Each corner of a screw feeder's hood holds a long screw that fixes the hood to the base. The corner needs a lining that damps noise and steadies this screw.

The datum is the centre of the corner's inside radius, 20 mm; heights are from the bench.
- Flat linings, 20 mm thick, end at the datum; one is notched.
- The screw is a stainless hexagon rod, 8 mm across flats, 6.5 mm from the datum in both directions toward the corner. It stands on its shoulder at 38.6 and ends at 373.6.
- A vibrator on the same base runs at 55 Hz.
- A nut driver must grip the top 13 mm of the rod and turn it; the rod rises 13 mm as it comes undone.
- The tabs that hold the hood reach up to 55.
- A separate pad on top of the lining carries the lid's corner.
- 1,200 a year.

Left free, the rod would ring. Clamped at its foot, it has a natural frequency of 0.56 x √(EI/m) / L² = 0.56 x √(47.5 / 0.443) / 0.335² = 52 Hz, and the vibrator runs at 55 Hz. So the lining is also a sleeve that holds the rod over most of its length.

It is a quarter-round foam profile of 20 mm radius, which fills the corner between the two flat linings. The hole is 9 mm, and the rod measures 9.2 mm across its corners. The foam therefore touches it lightly, and a nut driver still turns it. Toward the flat linings only 2 mm of foam is left beside the hole, but their ends back it, except beside the notch.

The piece is 305 mm long, from 55 to 360 mm above the bench. It starts level with the top of the tabs and leaves 13.6 mm of the rod free for the driver. The section is the same throughout, so the profile is just sawn to length.

The model, in build123d:

```python
"""Corner lining. Sleeves the hood screw, so that it can't ring with the vibrator; a nut driver has room above it.

The origin is the datum in plan; z = 0 is the lining's lower end, 55 mm above the bench.
"""

from build123d import *

FOAM_T = 20
TAB_EAR = 13
CORNER_FOAM_Z, CORNER_FOAM_HOLE = (55, 360), 9
CUT = Mode.SUBTRACT


def span(ends):
    return ends[1] - ends[0]


with BuildPart() as lining:
    with BuildSketch():
        Circle(FOAM_T)
        Rectangle(FOAM_T, FOAM_T, align=Align.MIN, mode=Mode.INTERSECT)
        with Locations((TAB_EAR / 2, TAB_EAR / 2)):
            Circle(CORNER_FOAM_HOLE / 2, mode=CUT)
    extrude(amount=span(CORNER_FOAM_Z))

result = lining.part
```
